The first joint of a robot arm is driven through a spur pair and a hollow reducer. This is the larger wheel, fixed to the reducer's hollow input shaft. Heights are in mm from that shaft's end.
- Shaft end: 120 outside, with eight M8 threads on a 101 circle.
- A fixed cable tube, 80 across, passes through the middle.
- Mating pinion: module 2.5, 44 teeth, 20°, 175 away. Its teeth lie from 13 to 45 up.
- Speed 1,350 rpm; torque up to 113 Nm; oil bath.
- Room: 254 across and 48 high.
- The shop hobs gears but can't grind their teeth.

A centre distance of 175 mm with 44 teeth leaves 96 for this wheel. Its pitch circle is 240 mm, so the teeth run at 17 m/s, where errors are loud. The load is light: 113 / 0.12 = 940 N.

Case-hardening would distort teeth that we can't grind afterwards. I therefore turn the wheel from 42CrMo4 already tempered to 30 HRC, grind its seat, and hob the teeth last on that seat.

The seat is a 3 mm deep recess that fits over the 120 mm shaft end and centres the wheel. A hub 132 mm across lifts the teeth to between 15 and 43 mm, inside the pinion's width by 2 mm at each side.

The bore is 83 mm, which clears the still cable tube by 1.5 mm all round. Eight M8 heads are sunk 15 mm deep, so nothing stands above the wheel.

The model, in CadQuery:

```python
"""Centre gear 1."""

import math
import cadquery as cq

SPIGOT_H = 3

REDUCER_1_SUN = 120
REDUCER_1_TUBE = 80
BACKLASH = 0.05
WHEEL_1_M = 2.5
WHEEL_1_Z = 96
WHEEL_1_WIDTH = 28
WHEEL_1_L = 43
GEAR_RIM = 6
TUBE_GAP = 1.5
CLEARANCE = {3: 3.4, 4: 4.5, 5: 5.5, 6: 6.6, 8: 9, 10: 11, 12: 13.5, 16: 17.5, 20: 22, 24: 26}
COUNTERBORE = {5: 10, 6: 11, 8: 15, 10: 18, 12: 20, 16: 26, 24: 48}


def disc(d, z0, z1):
    return cq.Workplane("XY", origin=(0, 0, z0)).circle(d / 2).extrude(z1 - z0)


def involute_teeth(m, z, z0):
    """The outline of a hobbed 20 degree gear, with a tooth on +x."""
    pitch, angle = m * z / 2, math.radians(20)
    base, tip, root = pitch * math.cos(angle), pitch + m, pitch - 1.25 * m

    def flank(r, side, turn):
        rolled = math.acos(min(base / r, 1))
        half = (math.pi / 2 - BACKLASH) / z + math.tan(angle) - angle - math.tan(rolled) + rolled
        a = math.radians(turn) + side * half
        return r * math.cos(a), r * math.sin(a)

    foot = max(base, root)
    radii = [foot + (tip - foot) * f for f in (0, 0.15, 0.5, 1)]
    teeth = cq.Workplane("XY", origin=(0, 0, z0)).moveTo(*flank(root, -1, 0))
    for k in range(z):
        turn = 360 * k / z
        if foot > root:
            teeth = teeth.lineTo(*flank(foot, -1, turn))
        teeth = (
            teeth.spline([flank(r, -1, turn) for r in radii[1:]], includeCurrent=True)
            .threePointArc(flank(tip, 0, turn), flank(tip, 1, turn))
            .spline([flank(r, 1, turn) for r in radii[-2::-1]], includeCurrent=True)
        )
        if foot > root:
            teeth = teeth.lineTo(*flank(root, 1, turn))
        teeth = teeth.threePointArc(
            flank(root, 0, turn + 180 / z), flank(root, -1, turn + 360 / z)
        )
    return teeth.close()


WHEEL_1_SCREWS_PCD = (REDUCER_1_SUN + REDUCER_1_TUBE) / 2 + 1
WHEEL_1_SCREWS_Z = 28  # where the screw heads bear
WHEEL_1_SCREW = 8

# Spigoted onto the end of a reducer's sun, which is at z = 0.
result = (
    involute_teeth(WHEEL_1_M, WHEEL_1_Z, WHEEL_1_L - WHEEL_1_WIDTH)
    .extrude(WHEEL_1_WIDTH)
    .union(disc(REDUCER_1_SUN + 2 * GEAR_RIM, -SPIGOT_H, WHEEL_1_L - WHEEL_1_WIDTH))
    .cut(disc(REDUCER_1_SUN, -SPIGOT_H, 0))
    .cut(disc(REDUCER_1_TUBE + 2 * TUBE_GAP, 0, WHEEL_1_L))
    .copyWorkplane(cq.Workplane("XY", origin=(0, 0, WHEEL_1_L)))
    .polarArray(WHEEL_1_SCREWS_PCD / 2, 0, 360, 8)
    .cboreHole(CLEARANCE[WHEEL_1_SCREW], COUNTERBORE[WHEEL_1_SCREW], WHEEL_1_L - WHEEL_1_SCREWS_Z)
)
```
